A driverless truck's electrical units are mounted and wired at the bench on this part, which is then lowered into the truck. 60 a year.

Datum: centreline (+ left) and the lower row of the bulkhead's M8 threads. Threads: 0 and ±310 mm, at heights 0 and 546 mm. The bulkhead is flat steel.

Units, width x height at centre:
- inverters 200 x 150 at (-160, 93), (-160, 283)
- fuse box 170 x 140 at (-160, 463)
- contactor 70 x 100 at (55, 438)
- steering controller 110 x 140 at (50, 88)
- converter 90 x 150 at (55, 263)
- safety controller 220 x 170 at (205, 448)
- computer 200 x 150 at (220, 263)

Each has four M5 screws, 10 mm in from its sides and 7 mm from top and bottom, through a 5 mm flange. A circuit board at (220, 93) needs six M3 threads at 0 and ±64, ±44 mm.

Units weigh 12 kg and shed heat through their bases. Room: ±365 mm wide, heights -20 to 585 mm.

The loaded plate is lifted in by hand and has to spread the inverters' heat, so I choose aluminium. In 5052-H32 the plate weighs about 10 kg, and 22 kg with its units. In steel it alone would weigh 28 kg.

It is one flat sheet, laser-cut, 660 x 570 mm, just larger than the field of units and screws. Lying flat on the bulkhead, it also passes heat into the steel.

The thickness of 9.53 mm comes from the threads. All 32 M5 holes and the six M3 holes are tapped straight into the plate, since nuts behind it would hold it off the bulkhead. An M5 x 12 screw through a 5 mm flange gets 7 mm of thread and ends inside the plate.

Six 9 mm holes along the upper and lower edges take the M8 screws, clear of every unit. The corners are rounded to 8 mm.

CAD program (CadQuery, mm):

```python
"""Electrics plate. x runs to the left from the centreline, y up; the lower row of M8 threads is at y = 482, and the bulkhead's face at z = 0."""

import cadquery as cq

T10 = 9.53
CLEAR = {3: 3.4, 4: 4.5, 5: 5.5, 6: 6.6, 8: 9, 10: 11, 12: 13.5, 16: 17.5, 20: 22}  # ISO 273 medium
SIDES = (1, -1)  # left, right
PANEL_HALF = 330
PANEL_Z = (470, 1040)
PLATE_SCREWS = [(y, z) for y in (-310, 0, 310) for z in (482, 1028)]
UNIT_SIZES = {"Inverter": (200, 150, 55), "Fuse box": (170, 140, 55), "Contactor": (70, 100, 55), "Steering controller": (110, 140, 40), "Converter": (90, 150, 45),
              "Safety controller": (220, 170, 50), "Computer": (200, 150, 60), "Bridge hub": (130, 100, 25)}
UNITS_AT = {"Inverter-1": (-160, 575), "Inverter-2": (-160, 765), "Fuse box-1": (-160, 945), "Contactor-1": (55, 920), "Steering controller-1": (50, 570), "Converter-1": (55, 745),
            "Safety controller-1": (205, 930), "Computer-1": (220, 745)}
BOARD_AT = (220, 575)
BOARD_HOLES = [(k * 64, s * 44) for k in (-1, 0, 1) for s in SIDES]


def holes(points, d):
    """Feature: holes through the plate at the points."""
    return cq.Workplane("XY").pushPoints(points).circle(d / 2).extrude(T10)


def unit_holes(name):
    u, v, _ = UNIT_SIZES[name]
    return [(a * (u / 2 - 10), b * (v / 2 - 7)) for a in SIDES for b in SIDES]


result = (
    cq.Workplane("XY")
    .center(0, sum(PANEL_Z) / 2)
    .rect(2 * PANEL_HALF, PANEL_Z[1] - PANEL_Z[0])
    .extrude(T10)
    .edges("|Z")
    .fillet(8)
    .cut(holes(PLATE_SCREWS, CLEAR[8]))
    .cut(holes([(y + u, z + v) for name, (y, z) in UNITS_AT.items() for u, v in unit_holes(name[:-2])], 5))
    .cut(holes([(BOARD_AT[0] + u, BOARD_AT[1] + v) for u, v in BOARD_HOLES], 3))
)
```
